- Joins two tubes at a corner of the square landing skid under a 20 kg delivery drone, and touches the ground there.
- The tubes are 14 mm outside, level and at right angles. Each ends 8 mm from the point where their axes cross, and has a vertical 3 mm hole 19 mm from that point. A leg holds one of the tubes 93 mm from that point; the other has no leg and runs on to the next corner.
- The axes lie 9 mm above the ground, and the tubes themselves must not touch it.
- Worst case: the drone's full weight, 200 N, comes up through one corner. Touchdown is at up to 1 m/s on hard roofs.
- Outdoors, wet and gritty.
- 400 a year.

An axis height of 9 mm sets the outside at 18 mm: the elbow stands on the ground and keeps the tubes 2 mm clear of it. PA12 also spares the anodised tube from the roof. Powder printing makes both blind sockets in one go.

Each arm of the elbow is 28 mm long. The first 8 mm is solid and stops the tube; the other 20 mm is a 14.2 mm socket with a 1.9 mm wall. The 0.2 mm of play is for adhesive, and a 3 mm spring pin through each tube's hole sets its position while the bond cures.

Nearly all of the 200 N goes into the tube with the leg, as the other is far softer. With the whole load there, the peak pressure in its socket is 200/(14 x 20) x (1 + 6 x 18/20) = 4.6 MPa, which is low for PA12. The blow at 1 m/s has to be proved by a drop test.

CAD program (CadQuery, mm):

```python
"""Skid corner."""

import cadquery as cq

LEAD_IN = 0.5
PRINT_PLAY = 0.2
GEAR_PIN = 3
SKID_D = 14
FITTING_D, CORNER_L, CORNER_STOP, CORNER_PIN = 18, 28, 8, 19


def make_skid_corner():
    """A mitred elbow whose sockets open to +X and +Y."""
    bore, reach = (SKID_D + PRINT_PLAY) / 2, CORNER_L + FITTING_D
    pin = (
        cq.Workplane("XY")
        .center(CORNER_PIN, 0)
        .circle(GEAR_PIN / 2)
        .extrude(FITTING_D, both=True)
    )
    mitre = (
        cq.Workplane("XY")
        .polyline([(-reach, -reach), (reach, -reach), (reach, reach)])
        .close()
        .extrude(FITTING_D, both=True)
    )
    return (
        cq.Workplane("YZ", origin=(CORNER_L, 0, 0))
        .circle(FITTING_D / 2)
        .extrude(-CORNER_L - FITTING_D)
        .faces(">X")
        .chamfer(LEAD_IN)
        .faces(">X")
        .workplane(origin=(CORNER_L, 0, 0))
        .cskHole(2 * bore, 2 * (bore + LEAD_IN), 90, depth=CORNER_L - CORNER_STOP)
        .cut(pin)
        .intersect(mitre)
        .mirror(cq.Vector(1, -1, 0), (0, 0, 0), union=True)
    )


result = make_skid_corner()
```
